A truck's switch panel needs a support under its plastic hood. Datum: x from the centre line, y from the nose, z from the floor.

The hood's top face passes through y 94, z 757 and rises 3° to the rear; the hood is 4 mm thick. Measured along that face from y 94, four M5 panel screws come through at x ±92, 68 and x ±120, 188. Three switch bodies hang down at 140, spaced 47 mm, each 30 wide and 39 long.

Support comes from a roof plate: underside z 757, front edge y 332, M8 threads at x ±103, y 360. Bolt ends show under it at x ±48, y 374. Towers stand at x ±145 from y 348 back. A cable tray reaches z 748 between y 300 and 348.

Someone may lean on the panel with 500 N. The support must come off, because the drive unit is lifted in and out beneath it. We need 200 a year.

The support hangs forward from the roof plate like a shelf, so I make it one piece of 6 mm S235, laser cut, bent and powder coated, with the M5 holes tapped in it.

The front lies against the hood's underside at 3°. Behind the panel's screws two shallow bends, 15° and 12° at 8 mm inside radius, bring it down flat under the roof plate and keep it over the cable tray. It ends in two tongues, 280 over both, which fit between the towers. The gap between them, 132 wide, clears the bolt ends. Two M8 screws from below release it.

A 150 × 56 window takes all three switch bodies. With all 500 N on the front edge, the bending is greatest at the M8 screws, where the tongues begin: about 500 × 214 / (148 × 6²/6) = 120 MPa, half the yield strength of S235, so 6 mm is set by thread length as much as by strength.

CAD program (CadQuery, mm):

```python
"""Control bracket. It is screwed under the roof plate by two tongues, once the drive unit is in."""

import math
import cadquery as cq


def sin(angle):
    return math.sin(math.radians(angle))


def cos(angle):
    return math.cos(math.radians(angle))


THIN = 3
SHEET = 6
PLATE = 12
CLEAR = {3: 3.4, 4: 4.5, 5: 5.5, 6: 6.6, 8: 9, 10: 11}  # ISO 273 medium
ROOF_Z = 772
HOOD_T = 4
STEP_Y = 94
STEP_Z = 757
STEP_SLOPE = 3
CONTROL_FRONT = 52
CONTROL_HALF = 103
CONTROL_SCREWS = [(s * x, y) for x, y in ((92, 68), (120, 188)) for s in (-1, 1)]
CONTROL_ROW = 140
CONTROL_WINDOW = (150, 56)
JOGGLE_AT, JOGGLE_TURN, JOGGLE_R, TONGUE_X, TONGUE_Y, TONGUE_SCREW = 200, 12, 8, (66, 140), (362, 398), (103, 360)  # the control bracket steps down under the roof plate
ROOF_PLATE_Z = ROOF_Z - THIN - PLATE
RIGHT = (1, 0, 0)
SIDES = (-1, 1)


def mirrored(*corners):
    """The corners of a right half, and those of the left."""
    return [*corners, *[(-x, y) for x, y in corners[::-1]]]


def slab(width, height, radius, x=0, y=0):
    return cq.Sketch().push([(x, y)]).rect(width, height).reset().vertices().fillet(radius)


def walk(steps, t, start=(0, 0), heading=0):
    """Where each step of a bent strip begins, and where the last ends, as (x, y, heading). A step is a length, or (inside radius, angle); the metal lies to the left."""
    marks = [(*start, heading)]
    for step in steps:
        x, y, a = marks[-1]
        if isinstance(step, tuple):
            radius = step[0] + t if step[1] > 0 else -step[0]
            dx, dy, turn = radius * sin(step[1]), radius * (1 - cos(step[1])), step[1]
        else:
            dx, dy, turn = step, 0, 0
        marks.append((x + dx * cos(a) - dy * sin(a), y + dx * sin(a) + dy * cos(a), a + turn))
    return marks


def bent(steps, t, start, heading, plane="XY"):
    """The section of a bent strip."""
    marks = walk(steps, t, start, heading)
    near = [(x, y) for x, y, a in marks]
    far = [(x - t * sin(a), y + t * cos(a)) for x, y, a in marks]

    def along(section, steps, points):
        for step, point in zip(steps, points):
            if isinstance(step, tuple):
                section = section.tangentArcPoint(point, relative=False)
            else:
                section = section.lineTo(*point)
        return section

    section = along(cq.Workplane(plane).moveTo(*near[0]), steps, near[1:])
    return along(section.lineTo(*far[-1]), steps[::-1], far[-2::-1]).close()


STEP_TOP = cq.Plane((0, STEP_Y, STEP_Z), RIGHT, (0, -sin(STEP_SLOPE), cos(STEP_SLOPE)))
CONTROL_SEAT = cq.Workplane(STEP_TOP).workplane(offset=-HOOD_T - SHEET).plane
JOGGLE_START = CONTROL_SEAT.toWorldCoords((0, CONTROL_FRONT)).toTuple()[1:]
JOGGLE_DOWN = [JOGGLE_AT - CONTROL_FRONT, (JOGGLE_R, -STEP_SLOPE - JOGGLE_TURN)]
JOGGLE_L = (walk([*JOGGLE_DOWN, (JOGGLE_R, JOGGLE_TURN)], SHEET, JOGGLE_START, STEP_SLOPE)[-1][1] + SHEET - ROOF_PLATE_Z) / sin(JOGGLE_TURN)
JOGGLE = [*JOGGLE_DOWN, JOGGLE_L, (JOGGLE_R, JOGGLE_TURN)]
CONTROL_BRACKET = [*JOGGLE, TONGUE_Y[1] - walk(JOGGLE, SHEET, JOGGLE_START, STEP_SLOPE)[-1][0]], SHEET, JOGGLE_START, STEP_SLOPE
TONGUE_SPOTS = [(s * TONGUE_SCREW[0], TONGUE_SCREW[1]) for s in SIDES]

(inner, half), (root, end) = TONGUE_X, TONGUE_Y
plan = mirrored((CONTROL_HALF, CONTROL_FRONT), (half, JOGGLE_AT - SHEET), (half, 2 * JOGGLE_AT))
outline = cq.Sketch().polygon([*plan, plan[0]]).vertices("<Y").fillet(8).reset()
window = cq.Workplane(CONTROL_SEAT).placeSketch(slab(*CONTROL_WINDOW, 8, y=CONTROL_ROW)).extrude(2 * SHEET, both=True)
# room for the bolt ends under the roof plate
room = (
    cq.Workplane("XY", origin=(0, 0, ROOF_PLATE_Z))
    .placeSketch(slab(2 * inner, 2 * (end - root), 8, y=end))
    .extrude(2 * SHEET, both=True)
)

bracket = (
    bent(*CONTROL_BRACKET, plane="YZ")
    .extrude(half, both=True)
    .intersect(cq.Workplane(CONTROL_SEAT).placeSketch(outline).extrude(8 * SHEET, both=True))
    .cut(window)
    .cut(room)
)
bracket = (
    bracket.copyWorkplane(cq.Workplane(CONTROL_SEAT).workplane(offset=SHEET))
    .pushPoints(CONTROL_SCREWS)
    .hole(5, 2 * SHEET)
)
bracket = (
    bracket.copyWorkplane(cq.Workplane("XY", origin=(0, 0, ROOF_PLATE_Z)))
    .pushPoints(TONGUE_SPOTS)
    .hole(CLEAR[8], 2 * SHEET)
)

result = bracket
```
